This is the main tube of a small mouth-blown dog whistle; it is held between the lips and carries the other pieces. Measured from its rear face, it takes a tuning screw with an M5.5 x 0.5 thread reaching 16 mm, a 4.75 mm stop shoulder landing at 18.5 mm and a 4.21 mm piston ending at 30.95 mm, all of which back out by 10 mm. It also takes a press-fit plug, 4.735 mm across and 5 mm long, with its inner end at 33.35 mm; a flat on the plug, 1.85 mm above the axis, is the floor of a 0.5 mm high air passage. A jam nut pushes on the rear face with up to 150 N. The whistle must sound 13 kHz on 4 kPa of breath, bear 100 N across the mouth when held by its middle, and stay under 10 mm wide. Yearly need: 200,000.

It goes in the mouth, so I choose lead-free brass, C260, turned from bar and nickel plated.

The plug's seat is reamed to 4.7 mm and the chamber to 4.3 mm. The step between them stops the plug, and puts the chamber's roof 2.15 mm above the axis, near the middle of the jet. A 30 degree window cuts that roof into a sharp lip, 1.51 mm from the plug: at 82 m/s, 13,000 × 0.00151/82 = 0.24, short enough for the top note.

The window leaves a section modulus of about 8 mm³, so 100 N at 12.5 mm gives 156 MPa of bending, half the yield, on top of the press fit's stress.

The thread is 17 mm long, and its core hole runs on to a flat step at 18.5 mm for the screw's shoulder. A 7 mm barrel leaves 0.75 mm of wall over the thread. The 4.8 mm inlet lets the plug pass freely to its seat. Outside, a 6.3 mm waist between two rims suits the lips, and a knurled 8.4 mm collar gives the fingers grip.

The model, in FreeCAD:

```python
"""Body."""

import FreeCAD as App
import Part
from FreeCAD import Vector
from math import copysign, cos, hypot, pi, radians, sin, sqrt, tan

THREAD_D, PITCH = 5.5, 0.5  # tuning thread, ISO 261 M5.5 x 0.5
CORE_D = THREAD_D - PITCH
THREAD_SINK_D = 5.7
EDGE = 0.2
BODY_L, BARREL_D = 46.5, 7
COLLAR_X, COLLAR_L, COLLAR_D = 17, 3, 8.4
KNURL_TEETH, KNURL_ROWS, KNURL_DEPTH = 38, 6, 0.2  # 30 degree diamond of 0.6 pitch, rolled
KNURL_STEP = COLLAR_L / (KNURL_ROWS - 1)
RIM_X, RIM_L, RIM_D, RIM_ROUND = 34.2, 1.2, 8.4, 0.7
WAIST_R, BEAD_ANGLE = 13.5, 50  # the hollow for the lips, and where it meets the front bead
INLET_D, INLET_SINK_D = 4.8, 5.5
INLET_L = 8  # guides the plug to its seat
SEAT_D, SEAT_LEAD_ANGLE = 4.7, 15  # for the plug, reamed H7; its step down to the chamber is the plug's stop
BORE_D = 4.3  # air chamber, reamed H7; kept narrow so that its roof, the lip, lies in the middle of the jet
STEP_X = 18.5  # the plunger's stop; one diameter of thread is still engaged at the lowest note
TAP_L = STEP_X - 3 * PITCH
WINDOW_X, WINDOW_L, LIP_ANGLE = 34, 4.5, 30  # upright wall, length, slope
WINDOW_FLOOR = BARREL_D / 2 - WINDOW_L * tan(radians(LIP_ANGLE))
PLUG_PROUD = 0.65  # into the window: leaves a jet of 1.5 to the lip, short enough for the top note at 4 kPa
PLUG_X = WINDOW_X - PLUG_PROUD


def turned(outline):
    """Revolves an outline of (x, r) corners about X; (x, r, radius) ends an arc, hollow if negative."""
    first = start = Vector(outline[0][0], 0, 0)
    edges = []
    for x, r, *radius in [*outline, (outline[-1][0], 0)]:
        end = Vector(x, r, 0)
        if radius:
            chord = end - start
            sagitta = abs(radius[0]) - sqrt(radius[0] ** 2 - (chord.Length / 2) ** 2)
            bulge = Vector(-chord.y, chord.x, 0).normalize() * copysign(sagitta, radius[0])
            edges.append(Part.Arc(start, (start + end) * 0.5 + bulge, end).toShape())
        else:
            edges.append(Part.LineSegment(start, end).toShape())
        start = end
    edges.append(Part.LineSegment(start, first).toShape())
    return Part.Face(Part.Wire(edges)).revolve(Vector(0, 0, 0), Vector(1, 0, 0), 360)


def body_outline():
    """From the rear face: barrel, collar, barrel, rim, waist and bead."""
    barrel, collar, rim = BARREL_D / 2, COLLAR_D / 2, RIM_D / 2
    bevel, bead_x, bead_r = collar - barrel, BODY_L - RIM_ROUND, rim - RIM_ROUND
    crease = (bead_x - RIM_ROUND * sin(radians(BEAD_ANGLE)), bead_r + RIM_ROUND * cos(radians(BEAD_ANGLE)))
    return [(0, barrel - EDGE), (EDGE, barrel), (COLLAR_X - bevel, barrel), (COLLAR_X, collar),
            (COLLAR_X + COLLAR_L, collar), (COLLAR_X + COLLAR_L + bevel, barrel), (RIM_X, barrel),
            (RIM_X + RIM_ROUND, rim, RIM_ROUND), (RIM_X + RIM_L, rim), (*crease, -WAIST_R),
            (bead_x, rim, RIM_ROUND), (BODY_L, bead_r, RIM_ROUND)]


def bore_outline():
    """From the rear face: countersink, thread, core hole with the stop step, and chamber."""
    sink, thread, core, bore = THREAD_SINK_D / 2, THREAD_D / 2, CORE_D / 2, BORE_D / 2
    return [(0, sink), (sink - thread, thread), (TAP_L, thread), (TAP_L, core), (STEP_X, core),
            (STEP_X, bore), (BODY_L, bore)]


def inlet_outline():
    """From the plug's stop to the mouth: seat, lead-in, inlet and chamfer."""
    seat, inlet, sink, inlet_x = SEAT_D / 2, INLET_D / 2, INLET_SINK_D / 2, BODY_L - INLET_L
    lead = (inlet - seat) / tan(radians(SEAT_LEAD_ANGLE))
    return [(PLUG_X, seat), (inlet_x - lead, seat), (inlet_x, inlet), (BODY_L - sink + inlet, inlet), (BODY_L, sink)]


def knurl_grooves():
    """What the diamond knurl takes from the collar: a band, less staggered rows of pyramids."""
    root = COLLAR_D / 2 - KNURL_DEPTH
    long, wide = 0.95 * KNURL_STEP, 0.95 * pi * root / KNURL_TEETH  # half diagonals; the grooves have a narrow floor
    z = root - 0.1 * KNURL_DEPTH
    apex = Vector(0, 0, z + long * wide / hypot(long, wide))  # flanks at 45 degrees
    base = [Vector(long, 0, z), Vector(0, wide, z), Vector(-long, 0, z), Vector(0, -wide, z), Vector(long, 0, z)]
    faces = [Part.Face(Part.makePolygon([a, b, apex, a])) for a, b in zip(base, base[1:])]
    faces.append(Part.Face(Part.makePolygon(base[::-1])))
    pyramid = Part.Solid(Part.Shell(faces))
    pyramids = Part.makeCompound([
        pyramid.rotated(Vector(0, 0, 0), Vector(1, 0, 0), 360 * (k + row / 2) / KNURL_TEETH)
        .translated(Vector(COLLAR_X + row * KNURL_STEP, 0, 0))
        for row in range(KNURL_ROWS) for k in range(KNURL_TEETH)
    ])
    rear, front = COLLAR_X - KNURL_STEP, COLLAR_X + COLLAR_L + KNURL_STEP
    band = turned([(rear, COLLAR_D), (front, COLLAR_D)]).cut(turned([(rear, root), (front, root)]))
    return band.cut(pyramids)


body = turned(body_outline()).cut(turned(bore_outline())).cut(turned(inlet_outline()))

# window: its slope meets the bore in the sharp lip
window = Part.Face(Part.makePolygon([
    Vector(WINDOW_X, -BARREL_D, WINDOW_FLOOR),
    Vector(WINDOW_X, -BARREL_D, BARREL_D / 2),
    Vector(WINDOW_X - WINDOW_L, -BARREL_D, BARREL_D / 2),
    Vector(WINDOW_X, -BARREL_D, WINDOW_FLOOR),
])).extrude(Vector(0, 2 * BARREL_D, 0))

result = body.cut(window).cut(knurl_grooves()).removeSplitter()
Part.show(result)
```
